The fixed pole of a small solenoid is wanted, 2,000,000 a year. Its lower face is the datum and stops a 3.2 mm plunger that rests 3.5 mm below. The core sits in a plastic sleeve of 3.4 mm bore and 4.6 mm outside diameter, which ends 6.4 mm above the datum; a steel yoke plate with a 3.54 mm hole lies from 7.0 to 8.0 mm. A striker rod of 1.4 mm runs through the middle. Round the rod, between plunger and core, goes a return spring: 1.9 mm outside, 13.5 mm free length, 0.19 N/mm, solid at about 3.8 mm. It has to press with 1.0 N at rest. Sleeve, core and yoke should hold together without fasteners.

The core carries flux, so it is soft, low-carbon steel. It is round and hollow from both ends, which suits cold heading: the blows form the hollows, and the thin web left between them is pierced.

The spring sets the main depth. For 1.0 N it must be pressed 5.2 mm, to 8.3 mm. The plunger's gap gives 3.5 mm of that, so the pocket is 4.8 mm deep. At the end of the stroke the spring still has 1 mm before it goes solid, and the plunger lands on the core itself. The pocket is 2.1 mm wide, which leaves a 0.67 mm wall for the flux.

Outside, a body of 3.44 mm presses into the 3.4 mm sleeve, with a 0.4 mm lead-in. A flange 0.6 mm thick fills the space between sleeve and yoke, and a 3.6 mm neck presses into the yoke's hole. Above the pocket a 1.6 mm bore guides the striker.

The part in CadQuery (millimetres):

```python
"""Core."""

import cadquery as cq

PLAY = 0.1
YOKE_T = 1
YOKE_LOW = 15.2
YOKE_TOP = 37
SLEEVE_D = 4.6
BORE = 3.4
POLE_FACE = 29
FLANGE_T, NECK_D, POCKET_D, POCKET_DEEP = 0.6, 3.6, 2.1, 4.8
STRIKER_D = 1.4

SLEEVE_LONG = YOKE_TOP - YOKE_T - FLANGE_T - YOKE_LOW
CORE_BODY = YOKE_LOW + SLEEVE_LONG - POLE_FACE
CORE_PROFILE = [(POCKET_D / 2, 0), (BORE / 2 - 0.15, 0), (BORE / 2 + 0.02, 0.4), (BORE / 2 + 0.02, CORE_BODY), (SLEEVE_D / 2, CORE_BODY),
                (SLEEVE_D / 2, CORE_BODY + FLANGE_T), (NECK_D / 2, CORE_BODY + FLANGE_T), (NECK_D / 2, YOKE_TOP - POLE_FACE - 0.2),
                (NECK_D / 2 - PLAY, YOKE_TOP - POLE_FACE), (STRIKER_D / 2 + PLAY, YOKE_TOP - POLE_FACE),
                (STRIKER_D / 2 + PLAY, POCKET_DEEP), (POCKET_D / 2, POCKET_DEEP)]

result = cq.Workplane("XZ").polyline(CORE_PROFILE).close().revolve(360, (0, 0, 0), (0, 1, 0))
```
